This shaft holds a circuit breaker's latch hook until a release turns it.

Depths run forward from the rear plate's front face; directions are seen from the front.
- Bushes, 8 mm bore: -4 to 0 and 36 to 40 mm.
- Hook: 5 mm thick, 28 to 33 mm deep, pivoted 22 mm left of the shaft and 84.5 mm below. Its barb bears on the shaft's left side, 5 mm from the axis; the barb's edge lies 0.4 mm nearer the pivot than the axis does.
- The barb must overlap by 1 mm at rest, and pass over the shaft after 12° anticlockwise.
- Hook load: 173 N; an estimated 1.2 kN as it latches.
- Trip lever: 19.5 to 24 mm, 10 mm bore, flat 4.2 mm from the axis. Trip arm: -14 to -11 mm, 7.9 mm bore, flat 3 mm from the axis. Both flats face down at rest.
- Turning torque: 0.6 N m at most.
- 4,000 a year.

A notch makes the latch. Its floor lies 1.2 mm beyond the axis and is tilted by 21°, so at rest its edge stands 0.6 mm above the axis, as seen from the hook's pivot. With the barb's 0.4 mm that gives the 1 mm overlap. After 12° the edge has sunk below the barb, which then crosses the notch. The notch is 7 mm wide, 1 mm more than the hook on each side.

The shaft is only 10 mm thick there, which keeps friction low: at a coefficient of 0.2, 173 N × 5 mm gives 0.17 N m.

The notch leaves 3.8 mm of steel. The hook bends it with 173 × 7.5 × 32.5 / 40 = 1.05 N m, about 60 MPa, but about 400 MPa as it latches. That blow also lands on a line only 5 mm long, so the C45 is induction hardened at the notch.

The rest is turned, with 7.9 mm journals. An 11 mm collar locates the trip lever. Lever and arm sit on milled flats, each with a groove for a clip.

The part in FreeCAD (millimetres):

```python
"""Half shaft. Cut past its axis where the hook passes, which it lets go after 12 degrees; trip lever and trip arm sit on flats, each behind a clip."""

import FreeCAD as App
import Part
from FreeCAD import Vector
from math import atan2, degrees


def heading(start, end):
    return degrees(atan2(end[1] - start[1], end[0] - start[0]))


RUN = 0.05
SIDE_PLAY = 0.2
BUSH_PLAY = 0.1
CENTRE_D = 3
JOURNAL_D = 8
CLIP_GROOVE = (5, 0.75)
PLATE_T, PLATE_GAP = 3, 36
REAR_FACE = -PLATE_T
HALF_SHAFT_AT = (-59.5, 233)
CRADLE_AT = (-81.5, 148.5)
LINK_T = 3
HOOK_Y = -31
HOOK_T = 5
HOOK_PLAY = 1
HALF_SHAFT_D = 10
TRIP_LEVER_Y = -22.5
TRIP_LEVER_T = 4.5
TRIP_ARM_Y = 11


def block(x0, x1, y0, y1, z0, z1):
    return Part.makeBox(x1 - x0, y1 - y0, z1 - z0, Vector(x0, y0, z0))


def centre_hole(end):
    """The 90 degree centre in a shaft's upper end."""
    return Part.makeCone(0, CENTRE_D / 2, CENTRE_D / 2, Vector(0, 0, end - CENTRE_D / 2))


def turned(start, *steps, bore=0, lead_in=0.3):
    """The half section, about Z, of steps (diameter, length) that rise from start."""
    points, z = [], start
    for diameter, length in steps:
        points += [(diameter / 2, z), (diameter / 2, z + length)]
        z += length
    first, last = points[0][0], points[-1][0]
    points = [(first - lead_in, start), (first, start + lead_in), *points[1:-1], (last, z - lead_in), (last - lead_in, z)]
    points = [(bore / 2, start), *points, (bore / 2, z), (bore / 2, start)]
    return Part.Face(Part.makePolygon([Vector(x, 0, z) for x, z in points]))


E_CLIP = {3.2: (7, 0.6), 5: (11, 0.7), 7: (14, 0.9)}  # outside, thickness
FRONT_JOURNAL = (JOURNAL_D - BUSH_PLAY, PLATE_T + 1)
SHAFT_END = PLATE_GAP - SIDE_PLAY + FRONT_JOURNAL[1]
LEVER_FLAT, ARM_FLAT, NOTCH_R, NOTCH_FLOOR, NOTCH_WAY = 4.2, 3, 0.5, -1.2, heading(CRADLE_AT, HALF_SHAFT_AT) - 21
LEVER_SEAT_AT, NOTCH_SPAN, ARM_SEAT_AT = REAR_FACE - TRIP_LEVER_Y, (REAR_FACE - HOOK_Y - HOOK_PLAY, REAR_FACE - HOOK_Y + HOOK_T + HOOK_PLAY), REAR_FACE - TRIP_ARM_Y + LINK_T


def half_shaft_blank():
    groove, width = ARM_SEAT_AT - LINK_T, E_CLIP[7][1] + RUN
    section = turned(groove - 2.25, (JOURNAL_D - BUSH_PLAY, 1.5), CLIP_GROOVE, (JOURNAL_D - BUSH_PLAY, SIDE_PLAY - groove), (11, LEVER_SEAT_AT - SIDE_PLAY),
                     (HALF_SHAFT_D, TRIP_LEVER_T), (7, width), (HALF_SHAFT_D, PLATE_GAP - SIDE_PLAY - LEVER_SEAT_AT - TRIP_LEVER_T - width), FRONT_JOURNAL)
    shaft = section.revolve(Vector(0, 0, 0), Vector(0, 0, 1), 360)
    return shaft.cut(centre_hole(SHAFT_END))


shaft = half_shaft_blank()
shaft = shaft.cut(block(-6, 6, -6, -LEVER_FLAT, LEVER_SEAT_AT, PLATE_GAP))
shaft = shaft.cut(block(-6, 6, -6, -ARM_FLAT, ARM_SEAT_AT - 2 * LINK_T, ARM_SEAT_AT))

notch = block(NOTCH_FLOOR, HALF_SHAFT_D, -HALF_SHAFT_D, HALF_SHAFT_D, *NOTCH_SPAN)
notch = notch.makeFillet(NOTCH_R, [e for e in notch.Edges if abs(e.CenterOfMass.y) < 0.001])  # the edges along Y
shaft = shaft.cut(notch.rotated(Vector(0, 0, 0), Vector(0, 0, 1), NOTCH_WAY))

result = shaft.removeSplitter()
Part.show(result)
```
